The underside of a robot's cast base has a service opening, 360 mm across, that needs a lid. It sits in a round recess of 399 mm diameter. The recess floor is the seat, 7.2 mm above the floor plate on which the base stands, and the fitted lid must not hold the base off that plate.

Twelve M5 threads are in the seat on a 378 mm circle, at 15° and every 30° from there. A sponge seal, 2 mm thick when free, lies between lid and seat and should be squeezed by about a third, however hard the screws are tightened.

Inside there is sealing air at up to 0.3 bar; outside, coolant. Yearly need: 40.

With 7.2 mm to the floor, a 6 mm plate leaves 1.2 mm, too little for any screw head. The holes are countersunk from outside, and the heads sit flush.

The disc is 398 mm across, 0.5 mm clear of the recess all round. A milled channel, 1.3 mm deep and 17 mm wide, takes the seal. Outside it a 2.5 mm ledge seats on the iron, and so does an island 9 mm across round each screw hole, which sets the squeeze at 0.7 of 2 mm. Under each countersink 3.15 mm of metal remains, down to the seat.

A ledge alone does not keep that squeeze however hard the screws are tightened. They pull 7.5 mm inside it, with only sponge beneath. At 5 N m each pulls with about 5 kN, which dishes a lid without islands into the base and tilts its rim by about 0.04 rad; at the screws the squeeze grows to 0.7 + 7.5 × 0.04 = 1.0 mm, half the seal's thickness. The islands carry the screws' pull straight to the iron, at 5000 / (π/4 × (9² − 5.5²)) = 125 MPa. That is about half the yield strength of 6061-T6, and twice the torque is more than an M5 countersunk screw is meant for, so the squeeze stays at 0.7 mm.

The seal's designer is asked for 10 mm holes round the screws, 0.5 mm clear of the islands, because sponge caught under an island would hold it off the iron. With the seal 362 mm across inside, 3 mm of sponge remains inside each hole.

At 0.3 bar, on a rim free to tilt, the stress in the middle is 1.24 × 0.03 × 189²/6² = 37 MPa, low for 6061-T6. The lid might then bow until it touches the floor plate, which would support it.

The outline is laser cut from plate, the channel milled, with a 2.5 mm cutter where it is only 3 mm wide between island and ledge, and the outer edge chamfered by 0.3 mm for the hand.

The part in CadQuery (millimetres):

```python
"""Bottom lid. z = 0 is the face on the seat; z points out of the base, down to the floor plate."""

import cadquery as cq

BREAK = 0.3
LID = 6
LEDGE = 2.5
CHANNEL = 17
GASKET = 1.3
ISLAND = 9  # across; left round each screw hole, it carries the screw's pull to the seat
THREAD = 5
CLEARANCE = 5.5
SUNK_HEAD = 2.24  # ISO 10642 head, in diameters

RADIUS = 199
SCREWS = (189, 15, 360, 12)  # radius, start angle, sweep, count

lid = cq.Workplane("XY").circle(RADIUS).extrude(LID).faces(">Z").edges().chamfer(BREAK)

# islands level with the ledge; the channel's floor is seen from below
groove = (
    cq.Workplane("XY")
    .circle(RADIUS - LEDGE)
    .circle(RADIUS - LEDGE - CHANNEL)
    .polarArray(*SCREWS)
    .circle(ISLAND / 2)
    .extrude(GASKET)
)

result = (
    lid.cut(groove)
    .copyWorkplane(cq.Workplane("XY", origin=(0, 0, LID)))
    .polarArray(*SCREWS)
    .cskHole(CLEARANCE, THREAD * SUNK_HEAD, 90)
)
```
